Each drive wheel's carriage slides on two upright rods held between two of your brackets. One hangs under the base plate; the other stands on it, turned over about x. One piece must serve all four places in the robot: 4,000 a year, for indoor use.

Datum: middle of the mounting face, x outboard, y forward, z away from the plate.

- M5 bolts: x ±15, y ±90.
- Rods, 12 mm: 7 mm spigots at x 7, y ±50, shoulders at z 62, screwed from outside. They must line up with the partner bracket.
- A 14 mm plunger slides through at x 7, y 0; its 24 mm spring presses on your inner face.
- Keep clear: the carriage, to y ±68; the wheel, beyond x 32; link pins and a cable inboard of x −16, within y ±50, down to z 45.
- Reach no further than z 75.

Worst load: 400 N at the plunger and 230 N at each rod, away from the plate, with 180 N along x at each rod.

The piece must bridge the carriage and hold two rods square, so I fold a hat from 3 mm S235 sheet, laser-cut. The legs stand 144 mm apart inside, 4 mm clear of the carriage at each end. The web's inner face lies at z 62 for the rod shoulders. A width of 50 mm stays 7 mm off the wheel and makes the legs stiff along x.

Taken as a beam resting on its legs, 147 mm apart, the web sees 400 × 147 / 4 + 230 × 23.5 = 20 N m. At the 14.5 mm plunger hole a flat web has a modulus of 53 mm³, so about 380 MPa: it would yield. A 16.5 mm lip along the inboard edge raises the modulus to about 210 mm³ and brings the stress to 95 MPa. The lip begins at z 48.5, past the pins and cable.

Reliefs 3 mm wide part the lip from the legs, so it can be folded last. Bends shift holes, so the rod holes are reamed afterwards. The hole pattern is symmetrical in y, so the piece can be turned over.

CAD program (OpenSCAD, mm):

```openscad
// Drive bracket. One hangs under the base plate and one stands on it; the guide rods run between them.
//
// It is drawn as it hangs, with the mounting face at z 0 and z pointing up: the brief's z 62 is -62 here.

$fn = 96;
eps = 0.01;

BASE_Z = 102;
CLEAR = 5.5;  // M5
BRACKET_X = 123;
BRACKET_W = 50;
BRACKET_L = 150;
BRACKET_Z = 37;
BRACKET_T = 3;
BRACKET_H = BASE_Z - BRACKET_Z;
BRACKET_FOOT = 98;
BRACKET_LIP = 15;
BRACKET_BOLTS = [30, 180];
ROD_X = 130;
ROD_Y = 50;
ROD_SPIGOT = 7;
PLUNGER_D = 14;

function grid(size) = [for (i = [1, -1], j = [1, -1]) [i * size[0] / 2, j * size[1] / 2]];

function way(a, b) = (b - a) / norm(b - a);
function left(a) = [-a[1], a[0]];

// A square bend at p, from direction a to direction b: r is the centre line's radius, o the offset to its left.
function bend(p, a, b, r, o) =
    let (c = p + (b - a) * r, q = r - sign(cross(a, b)) * o, n = $fn / 4)
    [for (k = [0 : n]) c + q * (a * sin(90 * k / n) - b * cos(90 * k / n))];

// One face of the sheet, o to the left of its centre line.
function face(points, r, o) =
    let (n = len(points) - 1)
    [
        points[0] + o * left(way(points[0], points[1])),
        if (n > 1) for (i = [1 : n - 1])
            each bend(points[i], way(points[i - 1], points[i]), way(points[i], points[i + 1]), r, o),
        points[n] + o * left(way(points[n - 1], points[n]))
    ];

function reversed(list) = [for (i = [len(list) - 1 : -1 : 0]) list[i]];

// The section of a sheet folded square along this centre line, with an inside radius of one thickness.
module folded(points, t) {
    polygon(concat(face(points, 1.5 * t, t / 2), reversed(face(points, 1.5 * t, -t / 2))));
}

// Holes along z, through everything.
module pierce(places, d) {
    for (p = places)
        translate(p) cylinder(d = d, h = 4 * BRACKET_H, center = true);
}

module block(xs, ys, zs) {
    translate([xs[0], ys[0], zs[0]])
        cube([xs[1] - xs[0], ys[1] - ys[0], zs[1] - zs[0]]);
}

t = BRACKET_T;
y = (BRACKET_L - t) / 2;
top = -t / 2;
low = t / 2 - BRACKET_H;
side = (t - BRACKET_W) / 2;
lip = y - 3 * t;

module bracket() {
    difference() {
        union() {
            difference() {
                rotate([90, 0, 90])
                    linear_extrude(BRACKET_W, center = true)
                        folded([[-BRACKET_FOOT, top], [-y, top], [-y, low], [y, low], [y, top], [BRACKET_FOOT, top]], t);
                // bend reliefs
                block([-BRACKET_W, side + 2 * t], [-lip - t, lip + t], [-BRACKET_H - eps, low + t]);
                pierce([for (s = [1, -1]) [side + 2 * t, s * (lip + t / 2)]], t);
            }
            rotate([90, 0, 0])
                linear_extrude(2 * lip, center = true)
                    folded([[0, low], [side, low], [side, low + BRACKET_LIP]], t);
        }
        pierce(grid(BRACKET_BOLTS), CLEAR);
        pierce([for (s = [1, -1]) [ROD_X - BRACKET_X, s * ROD_Y]], ROD_SPIGOT);  // reamed after folding
        pierce([[ROD_X - BRACKET_X, 0]], PLUNGER_D + 0.5);
    }
}

bracket();
```
